A small streamlined body is towed under water at up to 14 km/h, and this part at the end of its tail boom must keep it pointing into the flow in both pitch and yaw. It fits on the boom's flat end face, 12.2 mm across, from whose middle a 6 mm carbon tube projects 20 mm, and it may not reach lower than the body's keel, 64.5 mm under the boom's axis. It lives in fresh and brackish water and is knocked on stones when the body is set down; 150 are needed a year.

Pitch and yaw need the same steadying, so I use a ring: it works alike in every direction and has no free fin tips to snap on stones. At 97 mm across it stays 16 mm above the keel line. It is 56.5 mm long.

Ring, four vanes and hub in one piece would need a costly mould for 150 a year, so it is sintered in PA12 and painted. The ring's outside is a plain cylinder; its inside bulges, so the wall grows from 0.9 mm at the edges to 2 mm in the middle. Four 1.6 mm vanes at 45° join it to the hub.

The hub starts at the boom's 12.2 mm and tapers to 3.5 mm, which lets the flow close behind it. A 6.2 mm bore, 21 mm deep, takes the carbon tube with 0.1 mm of glue all round and 1 mm to spare at its end.

CAD program (FreeCAD, mm):

```python
"""Ring tail. x runs aft along the boom's axis from the body's nose; the boom's end face lies at x = 432."""

import math
import FreeCAD as App
import Part
from FreeCAD import Vector

GLUE_GAP = 0.1
BOOM_END = 432
TAIL_END = 518
BOOM_END_D = 12.2
HUB_PROFILE = [(BOOM_END, BOOM_END_D), (448, 10.2), (463, 7.5), (490, 5.5), (TAIL_END, 3.5)]
CORE_D = 6
CORE_X = 262
CORE_L = 190
RING_D, RING_L, RING_WALL, RING_EDGE = 97, 56.5, 2, 0.9
VANE_T, VANES, VANE_ANGLE = 1.6, 4, 45

AXIS = Vector(1, 0, 0)


def even(rows, count):
    """Rows at even steps, on curves through the given ones that never overshoot: a loft through uneven sections bulges."""
    steps = [math.dist(a, b) for a, b in zip(rows, rows[1:])]
    rates = [[(v - u) / step for u, v in zip(a, b)] for a, b, step in zip(rows, rows[1:], steps)]
    slopes = [rates[0], *([2 * p * q / (p + q) if p * q > 0 else 0 for p, q in zip(a, b)] for a, b in zip(rates, rates[1:])), rates[-1]]
    out = []
    for i in range(count):
        run, k = i * sum(steps) / (count - 1), 0
        while k < len(steps) - 1 and run > steps[k]:
            run, k = run - steps[k], k + 1
        t, step = run / steps[k], steps[k]
        out.append(tuple((1 + 2 * t) * (1 - t) ** 2 * a + t * (1 - t) ** 2 * step * p + t * t * (3 - 2 * t) * b + t * t * (t - 1) * step * q
                         for a, b, p, q in zip(rows[k], rows[k + 1], slopes[k], slopes[k + 1])))
    return out


def spindle(profile):
    """A round body along the boom axis, through (x, diameter) points."""
    sections = [Part.Wire(Part.Circle(Vector(x, 0, 0), AXIS, d / 2).toShape()) for x, d in even(profile, 9)]
    return Part.makeLoft(sections, True, False, False, 8)


def core_seat():
    return Part.makeCylinder(CORE_D / 2 + GLUE_GAP, CORE_L + 1, Vector(CORE_X, 0, 0), AXIS)


front, outside = TAIL_END - RING_L, RING_D / 2

start = Vector(front, outside - RING_EDGE, 0)
end = Vector(TAIL_END, outside - RING_EDGE, 0)
inside = Part.Arc(start, Vector(front + RING_L / 2, outside - RING_WALL, 0), end).toShape()
outline = Part.makePolygon([end, Vector(TAIL_END, outside, 0), Vector(front, outside, 0), start])
ring = Part.Face(Part.Wire([inside, *outline.Edges])).revolve(Vector(0, 0, 0), AXIS, 360)

vane = Part.makeBox(RING_L - 2, outside - RING_EDGE / 2, VANE_T, Vector(front + 1, 0, -VANE_T / 2))
vanes = [vane.rotated(Vector(0, 0, 0), AXIS, VANE_ANGLE + i * 360 / VANES) for i in range(VANES)]

tail = ring.fuse([*vanes, spindle(HUB_PROFILE)]).removeSplitter()
tail = tail.cut(core_seat())

result = tail
Part.show(result)
```
